A toy robot's square body is open at the top. This piece closes it, slopes like shoulders and carries the neck and head. Measure from the centre of the body's top rim.

- The body is 41 mm wide (x) and 38 mm deep (y). Its 0.25 mm rim is turned 2.6 mm inward from the walls' inner faces.
- The rim has notches reaching 1 mm in from the outer faces: 3.3 mm wide at x ±7 in front, and 10.3 mm wide at y 0 on both sides.
- The back panel is slid in last, so nothing can be fastened at the rear.
- The neck, 17.5 mm across, needs a flat seat in the middle. Two tongues, 3 × 0.25 mm, come down through it at x ±3.2, y 0, broad side along x, and are folded beneath.
- The robot may be lifted by its head: 1 N.
- Height up to 4 mm, within the body's outline.
- 20,000 a year, for indoor use.

A shallow lid with sloping sides and closed corners is a drawing job: 0.25 mm DC01 steel in a single draw, then trimmed, pierced and painted. The finished lid is 3.3 mm deep, but the draw goes to at least 5.5 mm, because the tabs hang 2.2 mm below the skirt until they are folded.

The cap is 39.8 × 36.8 mm, 0.6 mm inside the body all round, so a small error in fitting doesn't leave an overhang. A skirt 1 mm high stands on the rim. From there the sides run in over 7 mm to a flat of about 26 × 23 mm, which seats the 17.5 mm neck with room to spare. The slope also stiffens the thin sheet. Edges are rounded to 1 mm for the draw.

Trimming leaves four tabs: two of 3 mm in front and one of 10 mm on each side. They are only 1.6 mm long, so that their folded ends stay under the turned-in rim. The rear has none, because the back panel comes later. Two slots of 3.3 × 0.55 mm take the head's tongues.

The model, in CadQuery:

```python
"""Shoulder cap."""

from math import hypot, pi
import cadquery as cq

tin = 0.25
fold_r = 0.2  # inside radius of tabs and flaps
tab_w, tab_l, short_tab = 3.0, 2.2, 1.6
slot_play = 0.15  # each side of a tab
torso_w = 41.0
torso_d = 38.0
cap_inset, cap_skirt, cap_h, cap_slope, cap_edge = 0.6, 1.0, 3.3, 7.0, 1.0
cap_tab_x, cap_side_tab = 7.0, 10.0
neck_tab_x = 3.2
X, Y, Z = cq.Vector(1, 0, 0), cq.Vector(0, 1, 0), cq.Vector(0, 0, 1)
SIDES = (1, -1)


def sheet_edge(at, out, up):
    """A sheet's edge: its middle on the face that it folds toward, the way out of the sheet, and the side it folds to."""
    return cq.Location(cq.Plane(origin=at, xDir=out.cross(up), normal=up))


def leaf(width, length, corner, t=tin):
    """Flat sheet that runs on from an edge, its far corners rounded."""
    return (
        cq.Workplane("XY", origin=(0, 0, -t))
        .box(width, length, t, centered=(True, False, False))
        .edges("|Z and >Y")
        .fillet(corner)
    )


def tab(through, shut, width=tab_w, length=tab_l, r=fold_r, t=tin):
    """A tab that passes a sheet `through` thick: folded down on it when shut, straight as it leaves the die."""
    corner = min(width / 3, length / 2)
    if not shut:
        return leaf(width, through - r + pi / 2 * (r + t / 2) + length, corner, t)
    return (
        cq.Workplane("YZ")
        .moveTo(0, -t)
        .lineTo(through - r, -t)
        .tangentArcPoint((r + t, r + t))
        .line(0, length)
        .line(-t, 0)
        .line(0, -length)
        .tangentArcPoint((-r, -r))
        .lineTo(0, 0)
        .close()
        .extrude(width / 2, both=True)
        .edges("|Y and >Z")
        .fillet(corner)
    )


def slot_for(width, t=tin):
    return width + 2 * slot_play, t + 2 * slot_play


cap_x, cap_y = torso_w / 2 - cap_inset, torso_d / 2 - cap_inset


def cap_form(under=0.0, past=0.0):
    slope = (cap_h - cap_skirt) / cap_slope
    eaves = cap_skirt - under * (hypot(1, slope) - slope)
    flat = under + (cap_h - under - eaves) / slope
    base = cq.Workplane("XY", origin=(0, 0, eaves))
    skirt = base.rect(2 * (cap_x - under), 2 * (cap_y - under)).extrude(-(eaves + 2 * cap_h))
    roof = (
        cq.Workplane("XY", origin=(0, 0, eaves))
        .rect(2 * (cap_x - under), 2 * (cap_y - under))
        .workplane(offset=cap_h - under - eaves)
        .rect(2 * (cap_x - flat), 2 * (cap_y - flat))
        .loft(ruled=True)
    )
    below = cq.Workplane("XY", origin=(0, 0, -past)).rect(2 * torso_w, 2 * torso_d).extrude(-3 * cap_h)
    return roof.union(skirt).edges("not <Z").fillet(cap_edge - under).cut(below)


shut = True

cap = cap_form().cut(cap_form(tin, 1))
cap = cap.cut(
    cq.Workplane("XY", origin=(0, 0, cap_h))
    .pushPoints([(s * neck_tab_x, 0) for s in SIDES])
    .box(*slot_for(tab_w), 1)
)

end_tab = tab(tin, shut, length=short_tab).val()
side_tab = tab(tin, shut, cap_side_tab, short_tab).val()
for s in SIDES:
    cap = cap.union(
        cq.Workplane(obj=end_tab.moved(sheet_edge((s * cap_tab_x, -cap_y + tin, 0), Z * -1, Y)))
    )
    cap = cap.union(
        cq.Workplane(obj=side_tab.moved(sheet_edge((s * (cap_x - tin), 0, 0), Z * -1, X * -s)))
    )

result = cap
```
